The front and rear bodies of a robot mower swing against each other by 10° each way on a steel tube 29.96 mm in diameter. This part surrounds the tube between the bodies, keeps them apart, and keeps an O-ring in its seat at each end. The two plastic collars that face each other are 43 mm apart and 39.5 mm across. Each has an O-ring seat that opens to 34.8 mm at its face. When the rear wheels push against a stuck front body, the part carries up to 160 N lengthwise while it may be turning. Around the tube's axis a radius of 21 mm is free. Mud and wet grass reach it, and nobody will grease it. One goes into each mower, 3,000 a year.

Ungreased sliding against plastic decides the material: acetal, injection moulded. It turns freely on the tube and against either collar.

The sleeve is 42.7 mm long, which leaves 0.3 mm of end play, so the bodies swing without being clamped. Its ends are 36.4 mm across, larger than the 34.8 mm mouth of the O-ring seats. They cover the rings and bear on the collars in a band 0.8 mm wide. That is 89 mm², so 160 N presses with 1.8 MPa.

The mould parts at half the length, and both halves draw endwise. The outside therefore swells to 37 mm in the middle, and the bore narrows from 30.9 mm at the ends to 30.4 mm there. This still leaves 0.2 mm a side on the tube. The wall is about 3 mm throughout, and the part stays 2.5 mm inside the free radius.

The part in CadQuery (millimetres):

```python
"""Pivot spacer. Keeps the two bodies apart and their O-rings in."""

import cadquery as cq

BODY_REAR = -106
PIVOT_D = 30
GLAND_FRONT, GLAND_REAR = BODY_REAR + 6, -57

SPACER_L = GLAND_REAR - GLAND_FRONT - 0.3

r, mid = PIVOT_D / 2 + 0.2, SPACER_L / 2
spacer = (
    cq.Workplane("XZ")
    .polyline([(r + 0.25, 0), (r + 3, 0), (r + 3.3, mid), (r + 3, SPACER_L), (r + 0.25, SPACER_L), (r, mid)])
    .close()
    .revolve(360, (0, 0, 0), (0, 1, 0))
)

result = spacer
```
